Design the piece that passes a pan servo's turn to a camera yoke, while a thrust bearing takes the yoke's weight. z runs up from the face of the servo's horn.

Neighbours:
- Horn: 19.2 in diameter, recess 7 wide and 1 deep, four M3 threads 2.5 deep on a 14 mm circle.
- Bearing: the turning washer has a 25 mm bore from z 7.2 to 10.4 and must be centred. The fixed washer below has a 26 mm bore.
- Yoke: its 1.5 mm floor lies on the turning washer at z 10.4. It has a 7.5 mm bore on the axis, and 9 mm out a radial slot 3.03 wide and 3.5 long.

Duty:
- 2.9 N m at a stall.
- The yoke must rest on the bearing alone, whatever the stack's tolerance, and be held down there with about 30 N.
- 2,000 a year.

Three diameters must run true to each other, so this is a turned part, in 6061-T6. A 6.94 mm pilot enters the horn's recess, a 24.97 mm seat fits the washer, and a 7.47 mm spigot fits the yoke.

The body ends at z 10, 0.4 mm under the yoke, so the yoke can't land on it. The spigot stands 1.5 mm higher and centres the yoke without holding its height. An M5 thread down the middle, 9 mm deep, takes a screw that presses the yoke down through a spring washer.

The turn goes through a 3 mm dowel, pressed 5.5 mm deep at 9 mm from the axis. A stall gives 2.9 N m ÷ 9 mm = 322 N, or 46 MPa of shear in the dowel.

The four horn screws sink in 6 mm pockets, 6.4 deep. Their floors are 3.6 mm thick, so an M3 x 6 enters the horn by 2.4 mm and can't touch the servo behind it.

The model, in CadQuery:

```python
"""Pan hub. Screwed to the pan servo's horn. It centres the bearing's shaft washer and the yoke, and drives the yoke by a dowel without fixing its height."""

import math
import cadquery as cq

PLATE, SHEET = 2, 1.5
CLEAR = {2: 2.4, 2.5: 2.9, 3: 3.4, 4: 4.5}
BOARD = 1.6
DECK_Z = 83.5
RAIL_H = 10
LOW_POST = 8
HIGH_POST = 25
TRAY_Z = DECK_Z + RAIL_H
JETSON_Z = TRAY_Z + SHEET + LOW_POST
ROOF_Z = JETSON_Z + BOARD + HIGH_POST + SHEET
PAN_POST = 35
THRUST_H = 11
THRUST_WASHER = 3.2
SERVO_FACE = 16
HORN_FACE = 18.6
HORN_PCD = 14
HORN_RECESS = 7
PLATE_Z = ROOF_Z + PAN_POST
PAN_SERVO_Z = PLATE_Z - SERVO_FACE
YOKE_Z = PLATE_Z + PLATE + THRUST_H
HUB_GAP = 0.4
HUB_L, HUB_BODY, HUB_FIT, HUB_PILOT = YOKE_Z - HUB_GAP - PAN_SERVO_Z - HORN_FACE, 24, 24.97, 0.8
HUB_SEAT_L, PILOT_D, HUB_POCKET, HUB_THREAD, HUB_CORE = THRUST_WASHER + 0.6, HORN_RECESS - 0.06, (6, 6.4), (5, 9), 4.2
SPIGOT_D = 7.47
SPIGOT_H = 1.5
DOWEL_AT = (0, 9)
DOWEL_DEPTH = 5.5
DOWEL_CORE = 2.8
DOWEL_PRESS = 2.98

CENTRE = [(0, 0)]
HORN_PITCH = HORN_PCD / math.sqrt(2)

body, seat, pilot, spigot, seat_z, top, lead = HUB_BODY / 2, HUB_FIT / 2, PILOT_D / 2, SPIGOT_D / 2, HUB_L - HUB_SEAT_L, HUB_L + SPIGOT_H, 0.3
hub = (
    cq.Workplane("XZ")
    .polyline([(0, -HUB_PILOT), (pilot - lead, -HUB_PILOT), (pilot, lead - HUB_PILOT), (pilot, 0), (body - lead, 0), (body, lead), (body, seat_z - 0.5),
               (seat, seat_z), (seat, HUB_L - lead), (seat - lead, HUB_L), (spigot, HUB_L), (spigot, top - lead), (spigot - lead, top), (0, top)])
    .close()
    .revolve(360, (0, 0, 0), (0, 1, 0))
)
hub = (
    hub.copyWorkplane(cq.Workplane("XY", origin=(0, 0, top)))
    .pushPoints(CENTRE)
    .cboreHole(HUB_CORE, *HUB_THREAD)
)
hub = (
    hub.copyWorkplane(cq.Workplane("XY", origin=(0, 0, HUB_L)))
    .rarray(HORN_PITCH, HORN_PITCH, 2, 2)
    .cboreHole(CLEAR[3], *HUB_POCKET)
)
hub = (
    hub.copyWorkplane(cq.Workplane("XY", origin=(0, 0, HUB_L)))
    .pushPoints([DOWEL_AT])
    .cboreHole(DOWEL_CORE, DOWEL_PRESS, DOWEL_DEPTH)
)

result = hub
```
